- This half shell closes the inner side of a toy robot's left shin and carries its knee, ankle and steering link.
- Datum: knee axis and the shin's parting plane; depths run inward from the plane.
- Thigh: 7 mm pivot at depth 20.3 to 23.1, then a 17 mm disc. Its edge lies 0.3 mm above the axis, rising 0.05 mm per mm fore and aft. Its knee cap hangs in front of the shin, down to 15.5 mm below the axis.
- Foot: 7 mm pivot 85 mm below the knee, depth 23.3 to 26.2.
- Link: 1.5 mm steel with a 4.1 mm hole, 18 mm behind and 14 mm below the knee, depth 9.5 to 11. It pulls up to 30 N.
- Outer half: 5.4 mm screw bosses, 31 mm ahead and 27 below, and 21.5 behind and 53 below. They end 14 and 12 mm beyond the plane. A rib that ends at depth 9.2 keeps the link on its pin.
- Leads pass down the middle. Ahead of them a second steel link, 8.6 mm wide, runs through to the foot at depth 9.5 to 11, its middle 15 to 22 mm ahead of the knee axis when the leg stands straight.
- Weight: 9 N. The knee bends a few degrees.
- 60,000 a year, indoors.

Knee and ankle only rock. The knee bears the link's 30 N on top of the 9 N of weight, 39 N in all. Even on a single eye, 7 mm by 2 mm, that is under 3 MPa, so moulded eyes on the pivots are enough. Each is a 2 mm thick ear with a 7.2 mm bore, giving 0.2 mm of play. The knee ear lies at 20.9 to 22.9 mm, which leaves 0.2 mm to the thigh's disc. The ankle ear hangs below the shell's edge.

The link needs a 4 mm pin standing well in from the wall. On a bare post about 10 mm high, 30 N would give 300 N·mm on 15 mm³, or 20 MPa at the root. That is too much for repeated play, so 1.5 mm webs run up, down and backward from the post into the wall.

The screw wells reach past the parting to meet the outer half's bosses, with a collar round each that locates the halves.

The shell is injection-moulded ABS, 2 mm thick. Ears, pin and wells all draw square to the parting, so no slides are needed.

The model, in CadQuery:

```python
"""Left inner shin. X runs backward, Y up and Z outward from the parting plane. The knee's axis is at X 3, Y 113, and depths run along -Z."""

import math
import cadquery as cq

WALL = 2.0
DRAFT, LEAST = 1.5, 0.6  # on skins; on ribs, bosses and edges
SEAT = 0.1  # round a piece that is trapped or cemented
LEG_PLAY = 0.2
FAR = 70  # beyond any shell
LEG_Y = 3
KNEE_Z, ANKLE_Z = 113, 28
SCREW_D = 2.6
BOSS_D = 5.4
WELL_D, WELL_WALL, WELL_FLOOR, WELL_COLLAR = 5.5, 1.2, 1.6, 1
KNEE_GAP, KNEE_GAP_SLOPE, KNEE_DISC_R, KNEE_DEPTH = 0.3, 0.05, 8.5, 25.3
PIVOT_D = 7
# rows: place along the body, from, to, depth and fullness
SHIN = dict(rows=[(34, -27, 25, 26, 3), (46, -34, 30, 28, 3), (60, -37, 33, 29, 3), (74, -38, 34, 29.5, 3), (90, -38, 32, 29, 3),
                  (117, -34, 23, 24.5, 3)])
SHIN_RIDGE = dict(rows=[(42, -31.5, -15, 9, 4.5), (56, -37.4, -15, 11, 4.5), (76, -41, -15, 14.5, 4.5), (92, -41.2, -15, 19, 4), (104, -39.6, -15, 22, 3.6),
                        (117, -34.6, -15, 20, 3.2)], start=(2, 3))
SHIN_SCOOP = [(-FAR, 70), (-43, 77), (-38.7, 87, 20), (-37.2, 97, 60), (-33.6, 120), (-FAR, 120)]  # under the knee cap
CALF_BOSS = dict(rows=[(-14, 57, 75, 24, 2.2), (-2, 52, 80, 32.5, 2.2), (10, 49, 83, 36.3, 2.2), (23, 52, 80, 31, 2.2)], end=(6, 2))
CALF_GROOVES, CALF_GROOVE = (61.5, 64.5, 67.5, 70.5), (10, 17, 1.2, 0.6)  # from, to, width and depth
SHIN_FOOT_Y, ANKLE_TONGUE_R, ANKLE_DEPTH = 38, 7, 26
SHIN_SCREWS = [(-28, 86, 14), (24.5, 60, 12)]
KNEE_LINK_PIN = (18, -14)  # from the knee
LINK_Z = -11
LINK_THICK = 1.5
LINK_PIN_D = 4
LINK_WEB = 1.5

KNEE, ANKLE = (LEG_Y, KNEE_Z), (LEG_Y, ANKLE_Z)
LINK_SEAT, LINK_TOP = LINK_Z - 0.2, LINK_Z + LINK_THICK


def sin(degrees):
    return math.sin(math.radians(degrees))


def cos(degrees):
    return math.cos(math.radians(degrees))


def running(steps):
    """The running total of the steps, from 0."""
    totals = [0]
    for step in steps:
        totals.append(totals[-1] + step)
    return totals


def passed(values, s):
    """How many of the rising values lie at or before s."""
    return sum(value <= s for value in values)


def section(s, a0, a1, depth, fullness, tilt, base):
    """Half of a rounded section at Y = s, from the parting to its crown. Its sides lean in by the draft, and it tilts along Y for the draft of the ends."""
    middle, half, high = (a0 + a1) / 2, (a1 - a0) / 2, depth - base
    lean = min(sin(DRAFT) * abs(high), 0.6 * half)
    fine = []
    for k in range(161):
        turn = 90 - 90 * cos(k * 180 / 160)
        rise = abs(sin(turn)) ** (2 / fullness) if 0 < k < 160 else 0
        fine.append((middle + (half - lean * rise) * math.copysign(abs(cos(turn)) ** (2 / fullness), cos(turn)), s + tilt * abs(high) * rise, base + high * rise))
    run = running(math.dist(a, b) for a, b in zip(fine, fine[1:]))
    points = [fine[0]]
    for k in range(1, 12):
        i = passed(run, run[-1] * k / 12) - 1
        share = (run[-1] * k / 12 - run[i]) / (run[i + 1] - run[i])
        points.append(tuple(a + (b - a) * share for a, b in zip(fine[i], fine[i + 1])))
    points = [cq.Vector(*p) for p in [*points, fine[-1]]]
    ways = [cq.Vector(-lean, way * tilt * abs(high), way * high).normalized() * (run[-1] / 12) for way in (1, -1)]
    crown = cq.Edge.makeSpline(points, tangents=ways, parameters=list(range(13)), scale=False)
    return cq.Wire.assembleEdges([crown, cq.Edge.makeLine(points[-1], points[0])])


def between(rows, s):
    """The row at s, on smooth curves through the given ones that never overshoot them."""
    rates = [[(v - u) / (b[0] - a[0]) for u, v in zip(a, b)] for a, b in zip(rows, rows[1:])]
    slopes = [rates[0], *([2 * p * q / (p + q) if p * q > 0 else 0 for p, q in zip(a, b)] for a, b in zip(rates, rates[1:])), rates[-1]]
    k = min(max(passed([r[0] for r in rows], s) - 1, 0), len(rows) - 2)
    h = rows[k + 1][0] - rows[k][0]
    t = (s - rows[k][0]) / h
    return [(1 + 2 * t) * (1 - t) ** 2 * a + t * (1 - t) ** 2 * h * p + t * t * (3 - 2 * t) * b + t * t * (t - 1) * h * q
            for a, b, p, q in zip(rows[k], rows[k + 1], slopes[k], slopes[k + 1])]


def body(inset, rows, start=None, end=None, count=24):
    """The inner half of a smooth body, lofted along Y. With an inset it lies that far inside the skin, and runs past the parting and past open ends."""
    first, last = rows[0][0] + (inset if start else -abs(inset) / 2), rows[-1][0] - (inset if end else -abs(inset) / 2)
    fine = []
    for k in range(301):
        s = first + (last - first) * (1 - cos(k * 180 / 300)) / 2
        (_, a0, a1, high, fullness), ahead = between(rows, s), between(rows, s + 0.1)
        steep = [math.hypot(1, (b - a) / 0.1) for a, b in zip((a0, a1, high), ahead[1:])]
        a0, a1, high, share = a0 + inset * steep[0], a1 - inset * steep[1], high - inset * steep[2], 1
        for how, gone in ((start, s - first), (end, last - s)):
            if how and gone < (depth := max(how[0] - inset, 1.5)):
                round_part = (1 - (1 - max(gone, 0) / depth) ** how[1]) ** (1 / how[1])
                share *= 0.15 + 0.85 * round_part
        middle = (a0 + a1) / 2
        fine.append((s, middle + (a0 - middle) * share, middle + (a1 - middle) * share, high * share, fullness))
    run = running(math.hypot(b[0] - a[0], max(abs(v - u) for u, v in zip(a[1:4], b[1:4]))) for a, b in zip(fine, fine[1:]))
    wires = []
    for k in range(count):
        i = min(passed(run, run[-1] * k / (count - 1)) - 1, len(fine) - 2)
        a, b, t = fine[i], fine[i + 1], (run[-1] * k / (count - 1) - run[i]) / (run[i + 1] - run[i])
        s, a0, a1, high, fullness = (u + (v - u) * t for u, v in zip(a, b))
        wires.append(section(s, a0, a1, -high, fullness, sin(DRAFT) * (1 - 2 * k / (count - 1)) * 0.8, abs(inset) / 4))
    return cq.Solid.makeLoft(wires)


def lengthwise(inset, rows, **ends):
    """The same, lofted along X."""
    turned = body(inset, [(s, -a1, -a0, *rest) for s, a0, a1, *rest in rows], **ends)
    return turned.moved(cq.Location((0, 0, 0), (0, 0, 1), -90))


def outline(points, z=0.0):
    """A closed outline through (x, y) points; a point with a third number has its corner rounded by that radius."""
    path = []
    for before, (x, y, *radius), after in zip([points[-1], *points], points, [*points[1:], points[0]]):
        corner = cq.Vector(x, y, 0)
        if not radius:
            path.append([corner])
            continue
        a, b = ((cq.Vector(p[0], p[1], 0) - corner).normalized() for p in (before, after))
        half = a.getAngle(b) / 2
        back = radius[0] / math.tan(half)
        path.append([corner + a * back, corner + (a + b).normalized() * (radius[0] * (1 / math.sin(half) - 1)), corner + b * back])
    drawn = cq.Workplane("XY", origin=(0, 0, z)).moveTo(path[0][0].x, path[0][0].y)
    for k, (here, *arc) in enumerate(path):
        if k:
            drawn = drawn.lineTo(here.x, here.y)
        if arc:
            drawn = drawn.threePointArc(*((p.x, p.y) for p in arc))
    return drawn.close().val()


def grown(points, by):
    """The same outline, further out all round."""
    ring = list(zip([points[-1], *points], points, [*points[1:], points[0]]))
    turn = math.copysign(1, sum(p[0] * b[1] - p[1] * b[0] for _, p, b in ring))
    out = []
    for a, p, b in ring:
        u, v = (cq.Vector(q[1] - r[1], r[0] - q[0], 0).normalized() * turn for q, r in ((p, a), (b, p)))
        shift = (u + v) * (by / (1 + u.dot(v)))
        out.append((p[0] + shift.x, p[1] + shift.y, *(max(r + by * math.copysign(1, u.cross(v).z * turn), 0.2) for r in p[2:])))
    return out


def box_outline(x0, y0, x1, y1, *radius):
    return [(x0, y0, *radius), (x1, y0, *radius), (x1, y1, *radius), (x0, y1, *radius)]


def prism(points, z0, z1, draft=0.0):
    """The outline at z0, drawn to z1; with draft it narrows on the way."""
    if draft:
        far_end = grown(points, -abs(z1 - z0) * math.tan(math.radians(draft)))
        return cq.Solid.makeLoft([outline(points, z0), outline(far_end, z1)], True)
    return cq.Solid.extrudeLinear(outline(points, z0), [], cq.Vector(0, 0, z1 - z0))


def post(at, radius, z0, z1, draft=0.0):
    """A round post of that radius at z0; with draft it narrows toward z1."""
    place = cq.Location(cq.Plane((at[0], at[1], z0), (cos(37), sin(37), 0), (0, 0, z1 - z0)))
    height = abs(z1 - z0)
    if draft:
        return cq.Solid.makeCone(radius, radius - height * math.tan(math.radians(draft)), height).moved(place)
    return cq.Solid.makeCylinder(radius, height).moved(place)


def trim(points):
    """Cuts a half shell back to an outline; the edge that it leaves is drafted toward the cavity."""
    return prism(points, 2, -FAR, -LEAST)


def rib(a, b, top, thick):
    """A drafted rib from a to b, from its top out to the wall."""
    dx, dy = b[0] - a[0], b[1] - a[1]
    place = cq.Location((a[0], a[1], 0), (0, 0, 1), math.degrees(math.atan2(dy, dx)))
    return prism(box_outline(0, -thick / 2, math.hypot(dx, dy), thick / 2), top, -FAR, -LEAST).moved(place)


def screw_posts(end):
    """The wells, from their collars out to that depth."""
    return [post((x, y), WELL_D / 2 + WELL_WALL, level + WELL_COLLAR, end, -LEAST) for x, y, level in SHIN_SCREWS]


def screw_holes():
    floor, bore, collar = WELL_FLOOR, SCREW_D / 2 + 0.15, BOSS_D / 2 + SEAT
    profile = [(0, 2), (collar, 2), (collar, 0), (bore, 0), (bore, -floor), (WELL_D / 2, -floor), (WELL_D / 2 + FAR * sin(LEAST), -FAR), (0, -FAR)]
    hole = cq.Workplane("XZ").polyline(profile).close().revolve(360, (0, 0, 0), (0, 1, 0)).rotate((0, 0, 0), (0, 0, 1), 53)
    return [hole.translate(screw).val() for screw in SHIN_SCREWS]


def knee_gap():
    """All that lies beyond the knee's seam."""
    x, y = KNEE
    edge = [(x + dx, y - (KNEE_GAP + KNEE_GAP_SLOPE * abs(dx))) for dx in (-FAR, 0, FAR)]
    return trim([*edge, (x + FAR, y + 30), (x - FAR, y + 30)])


def calf_boss(inset=0.0):
    return lengthwise(inset, **CALF_BOSS)


def shin_skin(inset=0.0):
    scoop = prism(SHIN_SCOOP, 2, -30, -DRAFT).moved(cq.Location((inset, 0, 0)))
    ridge = body(inset, **SHIN_RIDGE).cut(scoop)
    return body(inset, **SHIN).fuse(calf_boss(inset)).fuse(ridge)


def calf_grooves():
    start, end, wide, deep = CALF_GROOVE
    floor = calf_boss(deep)
    return [prism(box_outline(start, y - wide / 2, end, y + wide / 2), -29, -40, -LEAST).cut(floor) for y in CALF_GROOVES]


def ankle_tongue():
    return box_outline(LEG_Y - ANKLE_TONGUE_R, ANKLE_Z - ANKLE_TONGUE_R, LEG_Y + ANKLE_TONGUE_R, SHIN_FOOT_Y + 4, ANKLE_TONGUE_R - 0.2)


def link_pin(at, *webs):
    """A pin on a post, which webs to these points tie to the inner wall."""
    return [post(at, LINK_PIN_D / 2 + 0.6, LINK_SEAT, -FAR, -LEAST), post(at, LINK_PIN_D / 2, LINK_SEAT, LINK_TOP + 0.1),
            *(rib(a, b, LINK_SEAT - 0.3, LINK_WEB) for a, b in webs)]


def shin_trims():
    return [knee_gap(), trim(box_outline(-FAR, 0, FAR, SHIN_FOOT_Y))]


def several(shapes):
    return cq.Workplane("XY").newObject(shapes)


def shin_half():
    x, y = KNEE[0] + KNEE_LINK_PIN[0], KNEE[1] + KNEE_LINK_PIN[1]
    ribs = [post(KNEE, KNEE_DISC_R + 2.4, -(KNEE_DEPTH - 4.4), -FAR, -LEAST), prism(ankle_tongue(), -(ANKLE_DEPTH - WALL), -FAR, -LEAST)]
    ribs += link_pin((x, y), ((x, y - 10), (x, y + 8)), ((x - 5, y), (FAR, y)))
    # the hollow of the shell, between its ribs and bosses
    room = shin_skin(WALL).cut(*ribs, *screw_posts(-FAR))
    knee_disc = post(KNEE, KNEE_DISC_R + 0.4, -(KNEE_DEPTH - 2.4), -FAR, -LEAST)
    knee_floor = post(KNEE, ANKLE_TONGUE_R, -(KNEE_DEPTH - 4.4), -(KNEE_DEPTH - 2.4))
    tongue = prism(ankle_tongue(), -(ANKLE_DEPTH - WALL), -ANKLE_DEPTH)
    pivots = [post(at, (PIVOT_D + LEG_PLAY) / 2, -12, -FAR) for at in (KNEE, ANKLE)]
    return (
        cq.Workplane("XY")
        .newObject([shin_skin()])
        .cut(several([room]))
        .cut(several([*shin_trims(), knee_disc]))
        .union(several([knee_floor, tongue]))
        .cut(several(calf_grooves()))
        .union(several(screw_posts(0)))
        .cut(several([*screw_holes(), *pivots]))
    )


result = shin_half()
```
